- A loaded hopper hangs from two points above its centreline. This part joins those points to the hopper's sides.
- Lengths run from the front wall, heights from the floor.
- Cross arms, 40 wide and 100 high, meet its sides at 530, 1,860 and 2,620 mm, centred at height 1,900.
- Hanger lugs stand on top in pairs, 12 mm thick with 25.5 mm between them, over 440–580 and 2,480–2,620 mm. Their pins are at 530 and 2,530 mm, height 2,012; rod ends need 25 mm of radius round them.
- Two posts, 50 mm square, stand on top at 930 and 2,130 mm.
- Beaters sweep up to height 1,821 below it.
- Each hanger pulls up with at most 13 kN. Each post takes 1.3 kN sideways at height 2,222, and about 8 kN lengthwise when the full wagon runs into a stop.
- Feed is thrown in past it, so it should be narrow.
- 60 a year; wet feed, ammonia.

The rear hanger sits 90 mm from its cross arm, so overall bending is small: 13 kN × 670 × 90 / 760 = 1.03 kNm. The side force twists the beam, which calls for a closed section. I choose 80 x 120 x 5 rectangular tube: about 60 cm³, so 17 MPa. A blow on a stop adds at most 8 kN × 322 × 930 / 1,330 = 1.80 kNm, or 30 MPa.

The top wall sets the thickness. Each lug pulls 6.5 kN at 19 mm from the middle of the top wall. Taken over the lug's own 140 mm, that bends a 5 mm wall to about 160 MPa. At 3 mm it would be 435 MPa, beyond the yield of S355. The posts ask more: a blow on a stop tips one with 8 kN × 262 mm = 2.1 kNm. By the yield-line formula for a square post on a wider tube, whose factor is 5.73 for 50 mm on 80 mm, a 5 mm wall gives way at 355 × 5² × 50 × 5.73 = 2.5 kNm, and a 4 mm wall at only 1.6 kNm. So it has to be 5 mm.

80 mm leaves room for a weld beside the lugs and the 50 mm posts and blocks little of the opening. At 120 mm high it lies between 1,840 and 1,960 mm, 19 mm above the beaters and 27 mm under the rod ends.

The tube is sawn square to 2,238 mm, from 432 to 2,670 mm, just past the outermost welds. There are no holes in it; everything is welded on, then painted.

CAD program (CadQuery, mm):

```python
"""Top beam. Y runs from the front wall; Z runs up from the tube's middle, which lies 1,900 mm above the floor."""

import cadquery as cq

beam_w = 80
beam_h = 120
beam_start = 432
beam_end = 2670
wall = 5


def box_bar(width, height, radius):
    return (
        cq.Workplane("XZ", origin=(0, beam_start, 0))
        .rect(width, height)
        .extrude(-(beam_end - beam_start))
        .edges("|Y")
        .fillet(radius)
    )


outside = box_bar(beam_w, beam_h, 2 * wall)
inside = box_bar(beam_w - 2 * wall, beam_h - 2 * wall, wall)

result = outside.cut(inside)
```
